We need the finger of a parallel gripper for small blocks. It moves without turning, hung on two pins. Origin: the first pin, X towards the tip.

1. Pins: 4.94 mm across, at (0, 0) and (19.5, −10). The finger turns on both, in a gap 6.4 mm wide.
2. Gripping face: the plane y = −17.5, facing −Y, where the opposite finger meets it.
3. The face is a rubber pad, 11.5 x 6 mm and 1.5 thick, glued on. Its middle lies about 49 mm from the first pin.
4. The pad is pressed with up to 52 N if the motor stalls with the gripper wide open.
5. Only the pads may touch a block.
6. One pattern serves both sides, turned over. That makes 400 a year, and there is no money for dies.

The finger is a flat lever, so I cut it by laser from 6 mm 5052-H32 plate. That is the pad's width, and it leaves 0.4 mm of play in the gap. With no features on either face, it can be turned over for the other side.

Both pin holes are reamed to 5 mm in one jig, since their spacing keeps the pads parallel. The ends round them are R4.5.

The pad's seat is at y = −16 and runs from x = 43 to the tip at 54.5. Behind it the edge steps back to y = −14.5, which is 3 mm clear of the gripping face, so a block meets rubber only.

The back slopes from the first pin down to a tip 2.5 mm thick that gets between blocks. The bending moment is greatest near the second pin, 52 N × 29 mm. The finger is about 13 mm deep there, less the 5 mm hole, and the stress is about 13 MPa.

The part in build123d (millimetres):

```python
"""Finger. The origin is the first pin, at half the thickness; the pad faces -Y."""

import math
from build123d import *

FINGER_T = 6
MODULE = 2
TEETH = 15
GEAR_X, GEAR_Y = 28.5, MODULE * TEETH / 2
LINK_X, LINK_Y = 48, 5
FINGER_L, FINGER_R, PAD_L, PAD_T, PAD_Y, PAD_STEP, TIP_W = 54.5, 4.5, 11.5, 1.5, -17.5, 3, 4
FINGER_PIN = (LINK_X - GEAR_X, LINK_Y - GEAR_Y)
PIVOT_HOLE = 5


def polar(r, angle, at=(0, 0)):
    return at[0] + r * math.cos(math.radians(angle)), at[1] + r * math.sin(math.radians(angle))


inner = 270 + math.degrees(math.atan2(FINGER_PIN[1], FINGER_PIN[0]))
heel, back, bend = FINGER_L - PAD_L, polar(FINGER_R, 74), (45, -8.5)
with BuildPart() as p:
    with BuildSketch():
        with BuildLine():
            CenterArc((0, 0), FINGER_R, 74, inner - 74)
            Line(polar(FINGER_R, inner), polar(FINGER_R, inner, FINGER_PIN))
            CenterArc(FINGER_PIN, FINGER_R, inner, 270 - inner)
            Polyline(polar(FINGER_R, 270, FINGER_PIN), (heel - 2, PAD_Y + PAD_STEP), (heel, PAD_Y + PAD_T), (FINGER_L, PAD_Y + PAD_T), (FINGER_L, PAD_Y + TIP_W))
            flank = Line(back, bend)
            TangentArc(bend, (FINGER_L, PAD_Y + TIP_W), tangent=flank % 1)
        make_face()
    extrude(amount=FINGER_T / 2, both=True)
    with Locations((0, 0), FINGER_PIN):
        Hole(PIVOT_HOLE / 2)

result = p.part
```
